Three small gear motors in a duct robot, two for the wheels and one for a sprayer, are held by the same support.

Datum: the motor's front face and shaft axis.

- The motor is 25 mm across. Its face has a round boss, 7 mm across and 2.5 mm high, and two M3 threads 17 mm apart and 5 mm deep.
- The mounting surface is parallel to the shaft, 13 mm from its axis.
- Two M3 screws come through that surface, 8 mm to each side of the axis and 3 mm in front of the motor's face. They reach up to 5.5 mm into the support.
- A turning part begins 6.3 mm in front of the motor's face.
- Torque: 0.5 N m running, 1.2 N m at the current limit.
- The sprayer's motor drives a chain, which pulls square to the shaft and nearly parallel to the mounting surface: up to 65 N, 13 mm in front of the motor's face and up to 23 mm from that surface.
- Dry, inside a closed housing.
- 180 a year.

With only 6.3 mm before the turning part, a plain upright plate does the job: 25 mm wide, 26 mm high and 6 mm thick. It is milled from 6061-T6 flat bar, and inside a dry housing it needs no coating.

The 7 mm bore takes the motor's boss and centres the shaft. The motor screws sit above and below it. Their heads are 3 mm high and would foul the turning part, so they sink into 3.2 mm counterbores. That leaves 2.8 mm of plate under each head.

The foot is simply the plate's lower edge, with two M3 threads 6.5 mm deep. They run up the middle of the thickness, with 1.5 mm of metal on each side. At the current limit a wheel motor's screws resist 1.2 N m / 16 mm = 75 N each. The sprayer's chain, pulling up to 23 mm above the foot, makes it 65 N x 23 mm / 16 mm = 93 N. Both are little for an M3 thread in aluminium. A bent or flanged foot would add length and gain nothing.

The model, in FreeCAD:

```python
"""Motor bracket. The motor's face lies on z = 0; the foot looks along -y."""

import FreeCAD as App
import Part
from FreeCAD import Vector

Y = Vector(0, 1, 0)
Z = Vector(0, 0, 1)
SIDES = (1, -1)  # above the shaft (+y), then below it
PITCH = {2.5: 0.45, 3: 0.5, 4: 0.7, 5: 0.8}  # ISO coarse
CLEAR = {2.5: 2.9, 3: 3.4, 4: 4.5, 5: 5.5}  # clearance holes
CAP_BORE, CAP_DEPTH = 6, 3.2  # counterbore for an M3 cap screw
LEAD = 0.4  # lead-in chamfer
BELLY = -15.5
FLOOR_T = 2.5
FLOOR = BELLY + FLOOR_T
MOTOR_BOSS = 7
MOTOR_HOLES = [(0, s * 8.5) for s in SIDES]
BRACKET_W, BRACKET_T, BRACKET_AXIS, BRACKET_FEET = 25, 6, -FLOOR, (8, -8)


def holes(shape, places, way, d, depth, lead=0.0):
    """Plain holes that enter at places and run along way, with a 90 degree lead-in."""
    for p in places:
        shape = shape.cut(Part.makeCylinder(d / 2, depth, Vector(*p), way))
        if lead:
            shape = shape.cut(Part.makeCone(d / 2 + lead, d / 2 - 0.1, lead + 0.1, Vector(*p), way))
    return shape


def tapped(shape, places, way, size, depth, pitch=None):
    """Blind threads, with the drill's run-out under the tap."""
    pitch = pitch or PITCH[size]
    shape = holes(shape, places, way, size, depth)
    return holes(shape, places, way, size - pitch, depth + 1.5 * pitch)


def counterbored(shape, places, way, size, depth, d=CAP_BORE, deep=CAP_DEPTH):
    shape = holes(shape, places, way, CLEAR[size], depth)
    return holes(shape, places, way, d, deep)


x, y, c = BRACKET_W / 2, BRACKET_AXIS, 5
plan = Part.makePolygon([
    Vector(-x, -y, 0),
    Vector(x, -y, 0),
    Vector(x, y - c, 0),
    Vector(x - c, y, 0),
    Vector(-x + c, y, 0),
    Vector(-x, y - c, 0),
    Vector(-x, -y, 0),
])
bracket = Part.Face(plan).extrude(Z * BRACKET_T)
bracket = holes(bracket, [(0, 0, 0)], Z, MOTOR_BOSS, BRACKET_T, LEAD)
bracket = counterbored(bracket, [(x, y, BRACKET_T) for x, y in MOTOR_HOLES], Z * -1, 3, BRACKET_T)
bracket = tapped(bracket, [(x, -BRACKET_AXIS, BRACKET_T / 2) for x in BRACKET_FEET], Y, 3, 6.5)

result = bracket
Part.show(result)
```
